At the front of a casting reel, a cover has to shield the moving line guide from knocks and still let the line out.

Datum: spool axis at mid-width; x forward, y up, z across, in mm.

- One 1.6 mm screw each side, on (27.5, 6), enters a frame boss whose face is at z ±18.9. Side covers close over the screws at z ±20.3. Frame and covers are cut away to the hood's edge and underside, so it may spread over the covers.
- Keep clear of the guide's eye collar, which reaches x 34.6 between y −0.6 and 8.6, and of a cap below it, which reaches x 41.1 between y −11.7 and −2.3. Both are round, with their axes along x, and sweep to z ±15.2.
- Line runs forward from the eye at y 4, anywhere within z ±12.
- Nothing above y 27, where the hand lies.
- Fresh water, sun and handling; it is in full view.
- 200,000 a year.

The line needs a wide opening and the guide needs a guard, so the hood is a lattice of three arches with two windows between them. The larger window lies in front of the eye's travel. Four struts 2.2 mm wide cross the smaller one.

The hood is 3 mm deep, but thins to about 0.9 mm at its two outermost corners, beside the covers. Its windows are bevelled: on the centre line the middle arch shows an edge of about 1 mm on top but is 6 mm wide at its foot, so it looks slim and keeps its section. The bevels also let the tool pull straight out.

ABS is moulded, parted along the underside, and painted gloss black. Two tabs, 1.24 mm thick and 5.4 mm wide, lie on the frame's bosses, within the 1.4 mm up to the plane where the side covers close, so the covers hide the screws. Their 1.8 mm holes lie across the pull and need a small pin slide each.

The model, in CadQuery:

```python
"""Hood, in its own frame about the datum's origin: X across, Y forward and 20 degrees down, Z square to the lattice.

HOOD_SCREW alone is given in the datum's x and y; HOOD_PLANE converts it.
"""

import cadquery as cq
from math import atan2, cos, degrees, hypot, radians, sin, tan


def polar(radius, angle, about=(0, 0)):
    return about[0] + radius * cos(radians(angle)), about[1] + radius * sin(radians(angle))


DRAFT = 0.6
SIDE = 20.3
HOOD_TILT, HOOD_T, HOOD_PEAK = 20, 3, (14, 25.3)
HOOD_FALL = (0.0105, 0.0225)  # of its parabolic top, in the middle and at the frame's side
HOOD_EDGE = [[(0, 20.8), (11, 19.8), (SIDE, 17.2)], [(SIDE, 17.2), (SIDE, 33)], [(SIDE, 33), (23.3, 39)],
             [(23.3, 39), (17, 44), (9, 47.6), (0, 49.8)]]
HOOD_WINDOWS = [  # each: its edge on top, and its edge at the foot of the bevel
    ([[(0, 28.8), (10, 26), (18.6, 21.5)], [(18.6, 21.5), (18.3, 28), (15.8, 35), (9, 40.3), (0, 43.2)]],
     [[(0, 29.3), (9, 26.9), (15.8, 23.8)], [(15.8, 23.8), (15.6, 28.5), (13.3, 33), (7.5, 36.7), (0, 38.3)]]),
    ([[(0, 44), (10, 40.9), (19.4, 33.5)], [(19.4, 33.5), (18.2, 39.5), (15, 43.7), (8.5, 46.8), (0, 48.9)]],
     [[(0, 44.4), (8, 42.3), (15.2, 38.3)], [(15.2, 38.3), (13.8, 41), (11.5, 43.2), (6.5, 44.8), (0, 45.4)]])]
STRUTS, STRUT_W, STRUT_DROP = [((0, 46.6), (4.4, 42.8)), ((10.3, 44.4), (6.4, 42.5))], 2.2, 0.7
HOOD_SCREW, HOOD_SCREW_D, TAB_T, TAB_W = (27.5, 6), 1.6, 1.3, 5.4
HOOD_PLANE = cq.Plane((0, 0, 0), xDir=(0, 0, 1), normal=(*polar(1, 90 - HOOD_TILT), 0))


def hood_top(x, y):
    out = abs(x) / SIDE
    return HOOD_PEAK[1] - (HOOD_FALL[0] + (HOOD_FALL[1] - HOOD_FALL[0]) * (0.45 * out + 0.55 * out ** 2)) * (y - HOOD_PEAK[0]) ** 2


def hood_under(x, y):
    return hood_top(x if abs(x) < SIDE else SIDE - 0.6, y) - HOOD_T


def hood_mound(height, stations, ruled=False):
    """All that lies below the hood's top or underside."""
    sections = []
    for x in stations:
        curve = [cq.Vector(x, y, height(x, y)) for y in (HOOD_PEAK[0] - 4, 22, 34, 46, 54)]
        rest = cq.Wire.makePolygon([curve[-1], cq.Vector(x, 54, -30), cq.Vector(x, curve[0].y, -30), curve[0]])
        sections.append(cq.Wire.assembleEdges([cq.Edge.makeSpline(curve, parameters=[p.y for p in curve]), *rest.Edges()]))
    half = cq.Solid.makeLoft(sections, ruled)
    return cq.Workplane(obj=half.fuse(half.mirror("YZ")))


def both_sides(curves, height):
    """A closed wire from the curves of its right half."""
    return cq.Wire.assembleEdges([
        cq.Edge.makeSpline([cq.Vector(side * x, y, height(x, y)) for x, y in curve], parameters=list(range(len(curve))))
        for side in (1, -1) for curve in curves])


drafted = [[(0.992 * x, 33 + 0.992 * (y - 33)) for x, y in curve] for curve in HOOD_EDGE]
outline = cq.Solid.makeLoft([both_sides(HOOD_EDGE, lambda x, y: -5), both_sides(HOOD_EDGE, lambda x, y: hood_under(x, y) - 1),
                             both_sides(drafted, lambda x, y: hood_top(x, y) + 3)], True)
hood = hood_mound(hood_top, (0, 8, 16, 25)).intersect(cq.Workplane(obj=outline))

for top, foot in HOOD_WINDOWS:
    window = cq.Solid.makeLoft([both_sides(foot, lambda x, y: -5), both_sides(foot, lambda x, y: hood_top(x, y) - HOOD_T + 0.7),
                                both_sides(top, lambda x, y: hood_top(x, y) + 0.2), both_sides(top, lambda x, y: 35)], True)
    hood = hood.cut(cq.Workplane(obj=window))

for ends in STRUTS:
    start, end = (cq.Vector(x, y, hood_top(x, y) - STRUT_DROP) for x, y in ends)
    along = end - start
    middle = ((start.x + end.x) / 2, (start.y + end.y) / 2)
    slope = cq.Plane(start, normal=along.cross(cq.Vector(-along.y, along.x, 0)))
    strut = (
        cq.Workplane("XY")
        .pushPoints([middle])
        .slot2D(hypot(along.x, along.y) + STRUT_W, STRUT_W, degrees(atan2(along.y, along.x)))
        .extrude(HOOD_PEAK[1])
        .cut(cq.Workplane(slope).rect(60, 60).extrude(30))
        .faces(">Z").edges().fillet(0.3 * STRUT_W)
    )
    hood = hood.union(strut).union(strut.mirror("YZ"))

_, y, z = HOOD_PLANE.toLocalCoords(cq.Vector(*HOOD_SCREW, 0)).toTuple()
below_hood = hood_mound(hood_under, (0, 7, 14, SIDE - 0.3, 26), ruled=True)
spread = 2 * 12 * tan(radians(DRAFT))
for side in (1, -1):  # two tabs stay, under the covers
    tab = (
        cq.Workplane("XY", origin=(side * (SIDE - 0.1 - TAB_T / 2), y, z - TAB_W / 2))
        .rect(TAB_T - 0.06, TAB_W)
        .workplane(offset=12)
        .rect(TAB_T - 0.06 + spread, TAB_W + spread)
        .loft()
    )
    below_hood = below_hood.cut(tab)
hood = hood.cut(below_hood)

screw_hole = cq.Workplane("YZ", origin=(0, y, z)).circle(HOOD_SCREW_D / 2 + 0.1).extrude(1.5 * SIDE, both=True)
result = hood.cut(screw_hole)
```
